We need the first gear of a toy's drive, carried by a small motor at 12,500 rpm. Take the motor's front face as datum. Its 0.8 mm shaft stands out 4.2 mm, and a fixed stop fills the first 1.3 mm around it.

The gear drives a crown gear of 34 teeth, module 0.4, whose axis crosses the motor's at a right angle, 9.8 mm from the datum. The crown's teeth cover 2.5 to 3.3 mm from the datum. Their tips lie 1.55 mm from the motor's axis and their roots 2.35 mm. The crown should turn at about 3,300 rpm.

Stall torque is 0.2 mN·m. It runs dry, indoors, and should be quiet. 100,000 a year.

The speeds ask for 34 x 3,300 / 12,500 = 9 teeth. At a 1.8 mm pitch radius the stall force is only 0.11 N, so strength settles nothing. Running dry and quietly does, and I mould the pinion in acetal.

Nine teeth undercut easily. A profile shift of 0.2 reduces that and brings the tips to a radius of 2.28 mm, just short of the crown's roots at 2.35 mm. The pinion's own roots, at 1.38 mm, clear the crown's tips by 0.17 mm.

It is 2.2 mm long and sits flush with the shaft's end. That covers the crown's teeth with room on both sides and leaves about 0.7 mm to the stop. The bore is 0.78 mm, a 0.02 mm press on the shaft, with nearly 1 mm of wall under the teeth. So light an interference needs a ground core pin in the mould.

CAD program (CadQuery, mm):

```python
"""Motor pinion. z = 0 is its outer end, flush with the shaft's end and 4.2 mm from the motor's front face; z points toward the motor."""

from math import acos, cos, degrees, pi, radians, sin, tan
import cadquery as cq


def step(point, length, angle):
    return point[0] + length * cos(radians(angle)), point[1] + length * sin(radians(angle))


FINE_M, FINE_BACKLASH = 0.4, 0.04
MOTOR_TEETH = 9
MOTOR_SHIFT = 0.2
MOTOR_SHAFT_D = 0.8
MOTOR_PINION_L, MOTOR_PINION_GRIP = 2.2, 0.02  # a ground core pin holds the pinion's bore to 0.01; it is pressed on flush, its gate mark outward


def involute_gear(module, teeth, shift, backlash, longer=0, deeper=0):
    """A 20 degree spur gear's outline, with a tooth on +x; longer and deeper add to tip and root, in modules."""
    pitch_r = module * teeth / 2
    base_r, tip_r, root_r = pitch_r * cos(radians(20)), pitch_r + module * (1 + longer + shift), pitch_r - module * (1.25 + deeper - shift)
    thickness = module * (pi / 2 + 2 * shift * tan(radians(20))) - backlash

    def half_angle(r):
        roll = acos(min(base_r / r, 1))
        return degrees(thickness / 2 / pitch_r + tan(radians(20)) - radians(20) - tan(roll) + roll)

    foot_r = base_r if base_r > root_r + 0.1 * module else root_r
    middle_r = (foot_r + tip_r) / 2
    outline = cq.Workplane("XY").moveTo(*step((0, 0), root_r, -half_angle(foot_r)))
    for k in range(teeth):
        turn = 360 * k / teeth
        if k > 0:
            outline = outline.lineTo(*step((0, 0), root_r, turn - half_angle(foot_r)))
        if foot_r > root_r:
            outline = outline.lineTo(*step((0, 0), foot_r, turn - half_angle(foot_r)))
        outline = (
            outline
            .threePointArc(step((0, 0), middle_r, turn - half_angle(middle_r)), step((0, 0), tip_r, turn - half_angle(tip_r)))
            .lineTo(*step((0, 0), tip_r, turn + half_angle(tip_r)))
            .threePointArc(step((0, 0), middle_r, turn + half_angle(middle_r)), step((0, 0), foot_r, turn + half_angle(foot_r)))
        )
        if foot_r > root_r:
            outline = outline.lineTo(*step((0, 0), root_r, turn + half_angle(foot_r)))
    return outline.close()


pinion = (
    involute_gear(FINE_M, MOTOR_TEETH, MOTOR_SHIFT, FINE_BACKLASH)
    .extrude(MOTOR_PINION_L)
    .faces(">Z").workplane(origin=(0, 0, MOTOR_PINION_L))
    .hole(MOTOR_SHAFT_D - MOTOR_PINION_GRIP)
)

result = pinion
```
